A rod joins the piston of a small air gripper to the yoke that works its jaws. Distances count from the yoke's rear face.

1. Yoke: M6 x 1 thread, 13 mm long, on the rod's axis.
2. Piston: a 10 mm seat, 3 mm deep, opening at 44.5 mm. An M5 screw comes through the piston and reaches 9.2 mm into the rod. A small O-ring seals against the rod's end face.
3. Between them the rod runs through a 10 mm bronze bush and a U-cup with a wiper, whose relaxed lips measure 9.5 mm. It enters both yoke end first.
4. Stroke is 29 mm. The seal never comes nearer than 8 mm to the piston.
5. Pull is 637 N and push 684 N, for 5 million strokes in oil mist.
6. The rod is tightened into the yoke from the piston end, before the piston is on.

The seal and the bush decide the surface: hard, smooth and rust-free. I turn the rod from 42CrMo4 bar, grind it and give it hard chrome. It measures 9.94 mm and is 47.5 mm long without its stud.

The stud is M6, 10 mm long, with a 4.6 mm relief so that the shoulder seats on the yoke. The pull puts 637 / 16.6 = 38 MPa on that neck, so the thread's size is no concern. A taper down to 8.9 mm at the shoulder slips under the 9.5 mm lips without cutting them.

Spanner flats, 8 mm across and 3 mm long, are on the other end. They disappear into the piston's seat and never reach the seal. The M5 thread in this end is 11 mm deep, a little more than the screw needs.

The part in CadQuery (millimetres):

```python
"""Rod."""

import math
import cadquery as cq

EDGE, THREAD_LEAD = 0.4, 0.8  # broken edges and lead-ins
TAP_DRILL = {3: 2.5, 4: 3.3, 5: 4.2, 6: 5, 8: 6.8}
BODY_L = 70
PIVOT_X = 20
RING_T = 5
CYLINDER_X = BODY_L + RING_T
SPIGOT_L = 9.5
ROD_D, ROD_PLAY, ROD_LEAD, ROD_LEAD_D = 10, 0.06, 1.5, 8.9
STROKE = 29
PAD_T = 2
PAD_SQUEEZE = 0.5  # a rubber pad on the rod, in front of the piston, is squeezed by this much at the end of the forward stroke
PISTON_X = CYLINDER_X + SPIGOT_L + STROKE + PAD_T - PAD_SQUEEZE
ROD_SEAT_L = 3
PISTON_SCREW_D = 5
ROD_TAP_L, ROD_DRILL_L = 11, 12.5
STUD_D, STUD_L, STUD_RELIEF_D, RELIEF_L = 6, 10, 4.6, 2
ROD_FLATS = 8  # for a spanner, on the end that lies in the piston and never passes the seal
CAM_X = 27
BLOCK_X1 = 23.5
YOKE_X = PIVOT_X + CAM_X
ROD_X = YOKE_X + BLOCK_X1
ROD_L = PISTON_X + ROD_SEAT_L - ROD_X


def turned(points):
    return cq.Workplane("XZ").polyline(points).close().revolve(360, (0, 0), (0, 1))


def drilled(d, length, core_l=None, core_d=None):
    """A blind hole along +z with the point of its drill; a tapped one is drilled on to core_l below its thread."""
    depth, tip_d = (core_l, core_d or TAP_DRILL[d]) if core_l else (length, d)
    steps = [(d / 2, length), (tip_d / 2, length)] if core_l else []
    return turned([(0, 0), (d / 2, 0), *steps, (tip_d / 2, depth), (0, depth + tip_d / 2 * math.tan(math.radians(20)))])


r = (ROD_D - ROD_PLAY) / 2
rod = turned([
    (0, -STUD_L), (STUD_D / 2 - THREAD_LEAD, -STUD_L), (STUD_D / 2, THREAD_LEAD - STUD_L),
    (STUD_D / 2, -RELIEF_L), (STUD_RELIEF_D / 2, -RELIEF_L), (STUD_RELIEF_D / 2, 0),
    (ROD_LEAD_D / 2, 0), (r, ROD_LEAD), (r, ROD_L - EDGE), (r - EDGE, ROD_L), (0, ROD_L),
])
rod = rod.cut(
    drilled(PISTON_SCREW_D, ROD_TAP_L, ROD_DRILL_L)
    .rotate((0, 0, 0), (1, 0, 0), 180)
    .translate((0, 0, ROD_L))
)
flats = (
    cq.Workplane("XY", origin=(0, 0, ROD_L))
    .rarray(ROD_FLATS + 4, 1, 2, 1)
    .rect(4, ROD_D)
    .extrude(-ROD_SEAT_L)
)
rod = rod.cut(flats)

result = rod
```
